We lower a welded PP cabinet shell onto a steel frame of 40 mm square tube with 4 mm corner radii, and the two must then stay together. One small piece should do this at eight places, so we need 160 a year.

Heights are from the ground. The frame's tubes reach from 130 to 170 mm, and the shell's floor lies on top of them.

- Four pieces sit on the side walls, under the outer tubes, which run 6 mm from the walls. When the shell is lifted they carry the frame, about 18 kg. The walls end at 90 mm.
- Four sit under the floor, in pairs astride the middle tube and astride a cross tube. They fix the point from which the shell grows, and one of them may take a sideways push of 1000 N.

From 15 to 35 °C the left wall, 793 mm from the middle tube, moves by 2.4 mm. No fumes get there.

One shape has to serve as a ledge under a tube and as a stop beside it. A plain block of 100 x 20 x 20 mm does both: its section is square, so it can be laid on any long side. It is routed from 20 mm PP sheet, because only PP can be hot-gas welded to the PP shell.

On a wall it stands out 20 mm. The tube starts 6 mm from the wall, so 14 mm lie under it, and 11.6 mm are left when the wall has moved out by 2.4 mm. From front to back the pieces on a wall are 380 mm apart, and the frame's centre of gravity lies 107 mm behind the front ones. So each front one carries 18 kg x 9.81 x 273 / 380 / 2 = 63 N, and each rear one 25 N.

Under the floor it covers the upper half of the tube's side. The tube's corner radius leaves 16 mm of that height in contact, so a push of 1000 N on 100 x 16 mm is 0.6 MPa. The length also gives 100 mm of weld along the side away from the tube. That weld alone won't do: the push acts 12 mm below the floor, and bends a throat of 5 mm with 6 x 12 000 / (100 x 5²) = 29 MPa, while PP yields at about 30 MPa and a weld gives way sooner. So both ends must be welded too, with the same throat. Even if they take the whole moment, they are pulled with only 3 x 12 000 / (2 x 5 x 20²) = 9 MPa. The pair astride the middle tube stops movement across the cabinet, and the other pair movement from front to back.

CAD program (build123d, mm):

```python
"""Frame cleat, lying at the origin: z = 0 is its own underside, not the ground."""

from build123d import *

def mid(pair):
    return (pair[0] + pair[1]) / 2


def span(pair):
    return pair[1] - pair[0]


def about(centre, size):
    return centre - size / 2, centre + size / 2


CLEAT = (100, 20, 20)


def pad(xs, ys, zs, r=0, mode=Mode.ADD, plane=Plane.XY):
    """A rectangle with corner radius r, extruded through zs."""
    with BuildSketch(plane.offset(zs[0])) as outline:
        with Locations((mid(xs), mid(ys))):
            RectangleRounded(span(xs), span(ys), r) if r else Rectangle(span(xs), span(ys))
    extrude(outline.sketch, span(zs), dir=plane.z_dir, mode=mode)


def slab(width, height, zs, r=0, mode=Mode.ADD):
    pad(about(0, width), about(0, height), zs, r, mode)


def plain_plate(width, height, thickness, r=0):
    with BuildPart() as part:
        slab(width, height, (0, thickness), r)
    return part.part


result = plain_plate(*CLEAT)
```
